A mower's caster wheel has a body made of two identical halves that meet on its middle plane inside a rubber tyre. Design the half. There are two wheels per mower, so 24,000 halves a year.

Distances are from the middle plane:
- Axle: 8 mm plated steel, fixed; the wheel turns on it at up to about 215 rpm.
- A clip 12.15 mm to one side and a washer 12.5 mm to the other keep the wheel in place. Either half may face either one.
- Tyre: 26 mm wide, bore 77 mm, opening to 80.2 mm over the last 2 mm at each side. It is glued to both halves.
- If one wheel alone meets a kerb it takes 250 N, shared by its two halves.
- Outdoors, seen from the side, no maintenance.

With identical halves, one mould makes every piece. I chose ASA because the wheel is in plain view and in the sun.

The hub reaches 12 mm from the middle plane, which leaves 0.65 mm of end play in the whole wheel. Its bore is 8.25 mm at the outer end and widens slightly inwards for draft. Under the kerb load each half presses on the axle with 125 N. Over the full 8 × 12 mm that would be about 1.3 MPa, but because of the draft a new bore touches the axle only near its outer end. Over some 8 × 2 mm the mean is about 8 MPa, with more at the edge. The mean is still far below ASA's yield stress of about 40 MPa, but the bore will wear there first. The bore is plain and unsealed, so wear in grit has to be tested.

A 3 mm web joins the hub to the outer ring. The ring ends in an 80 mm flange that drops into the tyre's recess, so two halves pressed in from both sides trap the tyre between them. The halves have no catch or screw; the glue in the tyre holds them together. Six shallow petals, 1.3 mm deep, decorate the web and thin it to 1.7 mm there. Everything draws straight out, without slides.

The part in FreeCAD (millimetres):

```python
"""Caster wheel shell. Half of a caster wheel's body; two meet in the middle of the tyre."""

import math
import FreeCAD as App
import Part
from FreeCAD import Vector

FINE_DRAFT = 0.6
WALL = 3
CASTER_W = 26
CASTER_RIM_R, CASTER_RING, CASTER_FACE, CASTER_HUB = 38.5, (36, 40), 10, 12
PETALS = 6
PETAL_ROOT = 15
PETAL_W = 19
CASTER_AXLE_D = 8


def tan(degrees):
    return math.tan(math.radians(degrees))


ring, flange, bore = CASTER_W / 2 - 0.3, CASTER_W / 2 - 2, CASTER_AXLE_D / 2 + 0.125
section = [(bore + CASTER_HUB * tan(FINE_DRAFT), 0), (6.8, 0), (7, CASTER_FACE - WALL), (CASTER_RING[0] - 0.2, CASTER_FACE - WALL), (CASTER_RING[0], 0), (CASTER_RIM_R - 0.12, 0), (CASTER_RIM_R, flange),
           (CASTER_RING[1], flange), (CASTER_RING[1], ring), (CASTER_RING[0], ring), (CASTER_RING[0] - 0.3, CASTER_FACE), (8, CASTER_FACE), (7, CASTER_HUB), (bore, CASTER_HUB)]
points = [Vector(x, 0, z) for x, z in section]
shell = Part.Face(Part.makePolygon(points + points[:1])).revolve(Vector(0, 0, 0), Vector(0, 0, 1), 360)

ellipse = Part.Ellipse(Vector(CASTER_RING[0], 0, CASTER_FACE), CASTER_RING[0] - PETAL_ROOT, PETAL_W / 2)
petal = Part.Face(Part.Wire(ellipse.toShape())).extrude(Vector(0, 0, -1.3))
# the disc's seam is turned to lie between two petals
disc = Part.makeCylinder(CASTER_RING[0] - 0.8, 1.3, Vector(0, 0, CASTER_FACE - 1.3))
disc.rotate(Vector(0, 0, 0), Vector(0, 0, 1), 180 / PETALS)
petal = petal.common(disc)
petals = [petal.rotated(Vector(0, 0, 0), Vector(0, 0, 1), i * 360 / PETALS) for i in range(PETALS)]
shell = shell.cut(petals).removeSplitter()

result = shell
Part.show(result)
```
